- It ties two splayed legs of a crop-spraying drone together, so that they do not spread on landing, and can carry a sensor bracket.
- Datum: midway between the legs, in the plane that holds both.
- At this level the leg axes stand 208 mm either side and lean inward by 15.6° toward the top.
- On each leg sits a clamp with a slot 16.3 mm wide between two cheeks parallel to that plane. What it holds must enter square to the leg. Its M4 bolt crosses the slot 33 mm from the leg's axis, square to the plane. The slot's floor is 16 mm from that axis.
- The sensor bracket hangs on two plumb M4 bolts, 72 mm apart and centred 68 mm left of the datum. It needs a level, straight seat.
- A full 3 g landing pulls each end with about 324 N.
- Made for 300 machines a year, two in each.

The clamps fix the diameter and the direction of both ends; the bracket wants a level middle. A straight tube cannot stand square to two legs that each lean by 15.6°, so the brace has one bend near each end and its middle runs level, about 26 mm below the datum.

I use 16 x 1.5 mm tube in 6061, bent in the T4 temper at 60 mm radius and aged to T6 afterwards, since hard tube may crack. The bends are centred 95 mm from the leg axes. The straight middle then reaches 108 mm from the datum, just past the outer bracket bolt at 104 mm. Each end starts 20 mm from the leg's axis, 4 mm clear of the slot's floor.

The crank puts the pull 16.7 mm off the tube's middle: 324 x 0.0167 = 5.4 N m. At a bracket hole about 138 mm³ of modulus is left, so bending gives 39 MPa and the pull 6 MPa more. That is far below yield.

The model, in CadQuery:

```python
"""Leg brace. The origin is the datum midway between the legs; x runs to the right, y up along the legs' plane, z square to it.
The saddles are the clamps on the legs."""

import math
import cadquery as cq

SIDES = (-1, 1)
CLEAR = {3: 3.4, 4: 4.5, 5: 5.5, 6: 6.6}
BEAM_X = 150
LEG_TOP_Y, TOE_Y = 225, 362
KNEE_Z, FOOT_X = 470, 282
FOOT_D = 38
BRACE_Z, BRACE_D, BRACE_WALL, BRACE_BEND, BRACE_START, BRACE_BOLT, BRACE_CRANK = 272, 16, 1.5, 60, 20, 33, 95
RADAR_X = -68
RADAR_BOLTS = 72

knee = cq.Vector(BEAM_X, -LEG_TOP_Y, KNEE_Z)
toe = cq.Vector(FOOT_X, -TOE_Y, FOOT_D / 2)
rise = (knee - toe).normalized()
seat = knee - rise * ((KNEE_Z - BRACE_Z) / rise.z)
splay = math.asin(-rise.x)


def saddle_point(side, distance):
    """A point on the brace's centre line, by its distance inwards from a saddle."""
    return side * (seat.x - distance * math.cos(splay)), -distance * math.sin(splay)


def brace_path():
    setback = BRACE_BEND * math.tan(splay / 2)
    crank_x, crank_y = saddle_point(1, BRACE_CRANK)
    return (
        cq.Workplane("XY")
        .moveTo(*saddle_point(1, BRACE_START))
        .lineTo(*saddle_point(1, BRACE_CRANK - setback))
        .tangentArcPoint((crank_x - setback, crank_y), relative=False)
        .lineTo(-crank_x + setback, crank_y)
        .tangentArcPoint(saddle_point(-1, BRACE_CRANK - setback), relative=False)
        .lineTo(*saddle_point(-1, BRACE_START))
    )


tube_end = cq.Plane(
    origin=(*saddle_point(1, BRACE_START), 0),
    xDir=(0, 0, 1),
    normal=(-math.cos(splay), -math.sin(splay), 0),
)
tube = (
    cq.Workplane(tube_end)
    .circle(BRACE_D / 2)
    .circle(BRACE_D / 2 - BRACE_WALL)
    .sweep(brace_path())
)

saddle_bores = (
    cq.Workplane("XY")
    .pushPoints([saddle_point(side, BRACE_BOLT) for side in SIDES])
    .circle(CLEAR[4] / 2)
    .extrude(BRACE_D, both=True)
)

# The radar's bolts stand plumb, so they lean in the legs' plane.
plumb = cq.Plane(
    origin=(RADAR_X, saddle_point(1, BRACE_CRANK)[1], 0),
    xDir=(1, 0, 0),
    normal=(0, rise.z, rise.y),
)
radar_bores = (
    cq.Workplane(plumb)
    .pushPoints([(side * RADAR_BOLTS / 2, 0) for side in SIDES])
    .circle(CLEAR[4] / 2)
    .extrude(BRACE_D, both=True)
)

result = tube.cut(saddle_bores).cut(radar_bores)
```
